- Two of these form the head of a snake robot, 56 mm across, which pushes past ladder rungs and carries the camera. Four a year.
- Datum: the first joint's axis; distances run forward along the spine.
- Servo: 28.5 x 34 mm, from 11.25 mm behind the axis to 35.25 mm ahead.
- Round circuit board, 44 mm across, at 38.75 to 40.35 mm. Between it and the servo is a block, 33 mm along the servo's 28.5 mm and 20 mm along its 34 mm, with two lips that reach back to 32.25 mm.
- Camera: 19 x 19 mm, from 68 to 80 mm, with an 8 mm lens reaching 89 mm and a lead from its back.
- Behind: a fork with arms 38.4 mm apart turns ±90° on the servo's horn and idler, two discs 20.5 mm across. Its teeth, six to a side, 2.4 mm thick at 5.4 mm pitch, need room in the head's flanks. Over each arm lies a hood of the next link, 28 mm wide with a round end about the axis, which turns with the fork.
- A cable on the servo's back sways within 8 mm. The head must hold the foot of its clip, at 18.2 to 22.6 mm: 9 mm wide, 12 mm over its ears, 2.4 mm high.
- The servo is the only fixed part to hold on to.
- A rung may press with 28 N.

A plain dome slides past rungs best, so the front is a ball of 28 mm radius, ending 90 mm ahead of the axis. The lens stays 1 mm behind its tip, in a 9 mm hole.

The head is split along the spine into two like halves, printed in ABS on the parting face with the supports inside. Walls are 2 mm, but the tongue's flat sides are 1.3 mm, and the slots leave 1.6 mm under them, down to 1.15 mm at their front ends.

The camera sits in a cradle that stands out from the dome and is braced by a rib. Small crush ribs take up the play round camera and servo. Along the spine, two stops on the wall bear on the servo's far end and two ribs on its nose, so the head can't slide.

The rear is a tongue 37.2 mm wide with 3 mm slots for the teeth.

The head is long, so each half has two M2 screws, one in the dome and one beside the servo, and two dowel holes.

The model, in CadQuery:

```python
"""Head shell. Half of the head: the dome with the camera's cradle, and half of the first tongue.
The first joint's axis is parallel to Z at X = 70, and X runs backward, so the dome's tip is at X = -20. The parting face is Y = 0."""

import math
import cadquery as cq

LINK = 70
BODY_R = 28
WALL = 2
GAP = 0.5  # between links that turn on each other
PLAY = 0.2  # round what a printed piece holds
SEAT_PLAY = 0.3  # between a shell's upright faces and what it closes over
FLOOR_PLAY = 0.6  # at a seat's floor, which is printed on supports
SERVO_L, SERVO_W, SERVO_H = 46.5, 28.5, 34
SERVO_NOSE = 11.25
SERVO_END = LINK + SERVO_NOSE - SERVO_L
HORN_D = 20.5
M2_CLEAR = 2.4
M2_HEAD = 4.4
RUN_OUT = 1.5
INSERT_D, INSERT_L = 3, 4
BRACKET_W = 24
EDGE = 0.3
TONGUE_W = 37.2
CHEEK_W = 28
SHOULDER = LINK - CHEEK_W / 2 - GAP
SHOULDER_RAMP, SHOULDER_DROP = 4, 1.5
TEETH = 6
TOOTH_PITCH = 5.4
SLOT_W = 3
SLOT_START, SLOT_END = 2, 29.3  # from the joint's axis
SLOT_SHIFT, SLOT_FLOOR = 1, 16  # the floor is a ball set back from the nose's, and runs out into it at 6 degrees
SLOT_WALL = 1.6
LEDGE_X, LEDGE_W = LINK - BRACKET_W / 2 - SEAT_PLAY, 16  # under the hood's rim, clear of the fork's swing
BOSS_D, BOSS_X, BOSS_Z, BOSS_SEAT = 7.8, 51.6, 24.6, 5
RECESS_LIP = 5
RECESS_LIP_W = 3.4
RIB_D, RIB_LEAD, RIB_START, RIB_X = 1.4, 1.5, 6, 79.5
CRUSH = 0.05
FLARE, FLARE_ANGLE, BEVEL = 0.4, 20, 0.8  # lead-ins at the seat's mouth, and on bosses and stops
STOP_T, STOP_H, STOP_Y, STOP_Z = 2.5, 4, 9, 12.4
NOSE_STOP_X, NOSE_STOP_T = LINK + SERVO_NOSE + SEAT_PLAY, 5.4
DOWEL_D, DOWEL_L, GLUE_PLAY = 2, 8, 0.1
DOWEL_X, DOWEL_Z = NOSE_STOP_X + NOSE_STOP_T / 2, 15.4
DOWEL_BOSS = DOWEL_L / 2 + GAP + WALL
LEAD_D = 3.5  # over its braid
GROOVE_W = LEAD_D + 2 * SEAT_PLAY
CLIP_W = 9
TOE_L = 4.4
TOE_H = 2.4
EAR_D = 2
EAR_SPAN = 12
DUCT_W, DUCT_Z, DUCT_BEND = 8, 19.5, 4 * LEAD_D
DOME_X = 8
CAMERA_W, CAMERA_L, CAMERA_X = 19, 12, -10
LENS_D = 8
SIDES = (1, -1)
FAR = 4 * BODY_R


def parting(x=0, y=0, z=0):
    """A workplane parallel to the parting face, that looks into the shell; its own y is the link's -Z."""
    return cq.Workplane(cq.Plane((x, y, z), (1, 0, 0), (0, 1, 0)))


def ball(x, radius):
    """A ball about x on the spine, with its seam outside the half shell."""
    return cq.Workplane().sphere(radius).rotate((0, 0, 0), (0, 0, 1), -90).translate((x, 0, 0))


def ramp(top, length, drop):
    """The ring that is cut away to let the body fall from its full size at top, by drop over length."""
    low, high = (top + 2 * length, BODY_R - 2 * drop), (top - length, BODY_R + drop)
    ring = cq.Workplane().polyline([(low[0], high[1]), high, low]).close().revolve(360, (0, 0, 0), (1, 0, 0))
    return ring.rotate((0, 0, 0), (1, 0, 0), 180)


def clip_foot(play=0):
    """Plan of the bay clip's toes and ears, or with play, of their room in the shells."""
    x = BOSS_X - BOSS_D / 2 - SEAT_PLAY
    return (
        cq.Sketch()
        .push([(x + (TOE_L + play) / 2, 0)])
        .rect(TOE_L + play, CLIP_W + 2 * play)
        .reset()
        .push([(x + TOE_L - EAR_D / 2, 0)])
        .slot(EAR_SPAN - EAR_D, EAR_D + 2 * play, 90)
        .reset()
        .clean()
    )


def capsule(start, end, radius):
    """A round bar along the spine from start, with a ball about end."""
    reach = math.copysign(radius, end - start)
    bar = (
        cq.Workplane()
        .moveTo(end + reach, 0)
        .threePointArc((end + reach * math.sqrt(0.5), radius * math.sqrt(0.5)), (end, radius))
        .lineTo(start, radius)
        .lineTo(start, 0)
        .close()
        .revolve(360, (0, 0, 0), (1, 0, 0))
    )
    return bar.rotate((0, 0, 0), (1, 0, 0), 180)


def servo_seat():
    """What the room inside a shell leaves standing: the solid zone behind the slots."""
    block = parting(LINK).circle(SLOT_END + SLOT_WALL).extrude(FAR, both=True)
    return block.intersect(cq.Workplane(origin=(LINK, 0, 0)).box(FAR, 2 * FAR, SERVO_H + 2 * SEAT_PLAY))


def pocket(start, length, width, height):
    """The room in a half shell for a box that begins at start, with a flared mouth."""
    middle = start + length / 2
    mouth = (
        parting(middle)
        .rect(length + 2 * (SEAT_PLAY + FLARE), height + 2 * (SEAT_PLAY + FLARE))
        .extrude(WALL, taper=FLARE_ANGLE)
    )
    return (
        cq.Workplane(origin=(middle, 0, 0))
        .box(length + 2 * SEAT_PLAY, width + 2 * FLOOR_PLAY, height + 2 * SEAT_PLAY)
        .union(mouth)
    )


def crush_rib(start, end, presses):
    """A half-round rib that bears on the line from start to end, and rises from its wall at start."""
    start, presses = cq.Vector(start), cq.Vector(presses)
    line = cq.Vector(end) - start
    plane = cq.Plane(start - presses * (RIB_D / 2 - CRUSH), presses * -1, line.cross(presses))
    return (
        cq.Workplane(plane)
        .polyline([
            (0, 0),
            (RIB_D / 2 - FLARE, 0),
            (RIB_D / 2, RIB_LEAD),
            (RIB_D / 2, line.Length),
            (0, line.Length),
        ])
        .close()
        .revolve(360, (0, 0, 0), (0, 1, 0))
    )


def servo_ribs():
    """Four on the walls, two on the nose's stops, and two on the floor, in line with the screws that crush them."""
    flank, nose, ribs = SERVO_W / 2, LINK + SERVO_NOSE, []
    for side in SIDES:
        face = side * SERVO_H / 2
        ribs += [crush_rib((x, RIB_START, face), (x, flank - WALL, face), (0, 0, -side)) for x in (BOSS_X, RIB_X)]
        ribs.append(crush_rib((nose, RIB_START, side * DOWEL_Z), (nose, flank, side * DOWEL_Z), (-1, 0, 0)))
        ribs.append(crush_rib((BOSS_X, flank, side * STOP_Z), (BOSS_X, flank, face + side * GAP), (0, -1, 0)))
    return ribs


def ducts():
    """The lead's way along the servo's back, half in each shell: it dips under the screw and rises to the idler's rim.
    The clip's foot lies in its near end. The horn's side has an empty twin, so that both halves are alike"""
    bend = (
        cq.Workplane("XZ", origin=(BOSS_X, 0, DUCT_Z + DUCT_BEND))
        .circle(DUCT_BEND - GROOVE_W / 2)
        .extrude(DUCT_W, both=True)
    )
    foot = cq.Workplane(origin=(0, 0, SERVO_H / 2)).placeSketch(clip_foot(SEAT_PLAY)).extrude(TOE_H + SEAT_PLAY)
    duct = (
        cq.Workplane("XZ", origin=(BOSS_X - BOSS_D / 2, 0, SERVO_H / 2))
        .rect(2 * BOSS_D, GROOVE_W + WALL, centered=False)
        .extrude(DUCT_W / 2, both=True)
        .cut(bend)
        .union(foot)
    )
    return [duct, duct.rotate((0, 0, 0), (1, 0, 0), 180)]


def tongue_cuts():
    """All that is cut from the rear of a shell: shoulders, slots, the seat of the servo, and the lead's duct."""
    floor_r, height = math.hypot(BODY_R, SLOT_START + SLOT_SHIFT), SERVO_H + 2 * SEAT_PLAY
    # a rung presses the next link's hood onto a ledge on either side of the duct, and not onto the lead
    ledges = (
        cq.Workplane(origin=(LINK, 0, 0))
        .sphere(BODY_R - WALL)
        .intersect(cq.Workplane(origin=(LEDGE_X - FAR / 2, 0, 0)).box(FAR, LEDGE_W, FAR))
    )
    shoulders = (
        cq.Workplane(origin=(SHOULDER + FAR / 2, 0, 0))
        .box(FAR, FAR, FAR)
        .union(ramp(SHOULDER - SHOULDER_RAMP, SHOULDER_RAMP, SHOULDER_DROP))
        .cut(cq.Workplane().box(2 * (LINK + FAR), FAR, TONGUE_W))
        .cut(ledges)
    )
    slots = (
        parting(LINK - SLOT_START / 2 - FAR / 2, SLOT_FLOOR)
        .rarray(1, TOOTH_PITCH, 1, TEETH)
        .rect(FAR, SLOT_W)
        .extrude(BODY_R)
        .intersect(parting(LINK, SLOT_FLOOR).circle(SLOT_END).extrude(BODY_R))
        .cut(ball(LINK + SLOT_SHIFT, floor_r))
    )
    seat = (
        ball(LINK + SLOT_SHIFT, floor_r - SLOT_WALL)
        .intersect(ball(LINK, BODY_R - WALL))
        .intersect(cq.Workplane(origin=(LINK, 0, 0)).box(FAR, FAR, height))
        .union(cq.Workplane(origin=(LINK, 0, 0)).cylinder(TONGUE_W + GAP, HORN_D / 2 + GAP))
    )
    # two ribs behind the servo's nose stop the shell toward the head, and end in bosses for the dowels
    for side in SIDES:
        stop = cq.Workplane(origin=(NOSE_STOP_X, 0, side * (STOP_Z + BODY_R / 2)))
        seat = seat.cut(stop.box(WALL, FAR, BODY_R, centered=(False, True, True)))
        seat = seat.cut(stop.box(NOSE_STOP_T, 2 * DOWEL_BOSS, BODY_R, centered=(False, True, True)))
    return [shoulders, slots, seat, pocket(SERVO_END, SERVO_L, SERVO_W, SERVO_H), dowel_holes(), *ducts()]


def dowel_holes():
    """Each half has one dowel set in epoxy, as a press fit would craze the ABS, and takes the other half's with a push."""
    holes, depth = cq.Workplane(), DOWEL_L / 2 + GAP
    for side, d in zip(SIDES, (DOWEL_D + PLAY, DOWEL_D + GLUE_PLAY)):
        holes = holes.add(
            cq.Workplane(origin=(DOWEL_X, 0, side * DOWEL_Z))
            .polyline([(0, 0), (d / 2 + EDGE, 0), (d / 2, EDGE), (d / 2, depth), (0, depth)])
            .close()
            .revolve(360, (0, 0, 0), (0, 1, 0))
        )
    return holes


def bosses(*places):
    """Screw bosses that stand on the parting face, a pair at each place along the spine."""
    return (
        parting()
        .pushPoints([(x, side * (SERVO_H / 2 + SEAT_PLAY + BOSS_D)) for x in places for side in SIDES])
        .rect(BOSS_D, 2 * BOSS_D)
        .extrude(BODY_R)
        .edges("|Z")
        .edges("<Y")
        .edges(">>X[-2]")
        .chamfer(BEVEL)
    )


def boss_holes(*places):
    """A sunk screw on one side and a heat-set insert on the other, so that both halves are alike."""
    spots = [(x, 0) for x in places]
    heads = parting(y=BOSS_SEAT, z=BOSS_Z).pushPoints(spots).circle(M2_HEAD / 2).extrude(BODY_R)
    recesses = (
        cq.Workplane(origin=(0, RECESS_LIP, BOSS_Z))
        .pushPoints(spots)
        .box(RECESS_LIP_W, BODY_R, BODY_R, centered=(True, False, False))
    )
    inserts = parting(z=-BOSS_Z).pushPoints(spots).circle(INSERT_D / 2).extrude(INSERT_L + RUN_OUT)
    return (
        parting(z=BOSS_Z)
        .pushPoints(spots)
        .circle(M2_CLEAR / 2)
        .extrude(BODY_R)
        .union(heads)
        .union(recesses)
        .union(inserts)
    )


middle = (DOME_X + LINK) / 2
room = capsule(BOSS_X, DOME_X, BODY_R - WALL).cut(servo_seat()).cut(bosses(DOME_X, BOSS_X))
# the camera's cradle stands out from the dome, braced by a rib
cradle = cq.Workplane(origin=(CAMERA_X + CAMERA_L + WALL - FAR / 2, 0, 0))
room = room.cut(cradle.box(FAR, CAMERA_W + 2 * (FLOOR_PLAY + WALL), CAMERA_W + 2 * WALL))
room = room.cut(cradle.box(FAR, FAR, WALL))
# no wire passes the servo's sides here, so two stops can stand out from the wall before its far end
for side in SIDES:
    room = room.cut(
        cq.Workplane(origin=(SERVO_END - SEAT_PLAY, STOP_Y, side * (STOP_Z + STOP_H / 2)))
        .polyline([
            (-STOP_T, FLARE),
            (FLARE - STOP_T, 0),
            (-FLARE, 0),
            (0, FLARE),
            (0, 0),
            (SERVO_L, 0),
            (SERVO_L, BODY_R),
            (-STOP_T, BODY_R),
        ])
        .close()
        .extrude(STOP_H / 2, both=True)
    )

shell = (
    capsule(middle, DOME_X, BODY_R)
    .union(capsule(middle, LINK, BODY_R))
    .intersect(cq.Workplane(origin=(middle, 0, 0)).box(2 * FAR, FAR, FAR, centered=(True, False, True)))
)
for cut in (room, *tongue_cuts(), boss_holes(DOME_X, BOSS_X)):
    shell = shell.cut(cut)
# cradle, with openings for the lens and the camera's lead
shell = shell.cut(pocket(CAMERA_X, CAMERA_L, CAMERA_W, CAMERA_W))
shell = shell.cut(cq.Workplane("YZ", origin=(DOME_X, 0, 0)).circle(LENS_D / 2 + GAP).extrude(-FAR))

ribs = servo_ribs()
centre, half = CAMERA_X + CAMERA_L / 2, CAMERA_W / 2
for side in SIDES:
    x, z = centre + side * CAMERA_L / 2, side * (STOP_Z + STOP_H / 2)
    ribs += [
        crush_rib((SERVO_END, STOP_Y + GAP, z), (SERVO_END, SERVO_W / 2, z), (1, 0, 0)),
        crush_rib((centre, RIB_START, side * half), (centre, half, side * half), (0, 0, -side)),
        crush_rib((x, RIB_START, 0), (x, half, 0), (-side, 0, 0)),
        crush_rib((x - side * WALL, half, side * RIB_START), (x + side * GAP, half, side * RIB_START), (0, -1, 0)),
    ]
for rib in ribs:
    shell = shell.union(rib)

result = shell
```
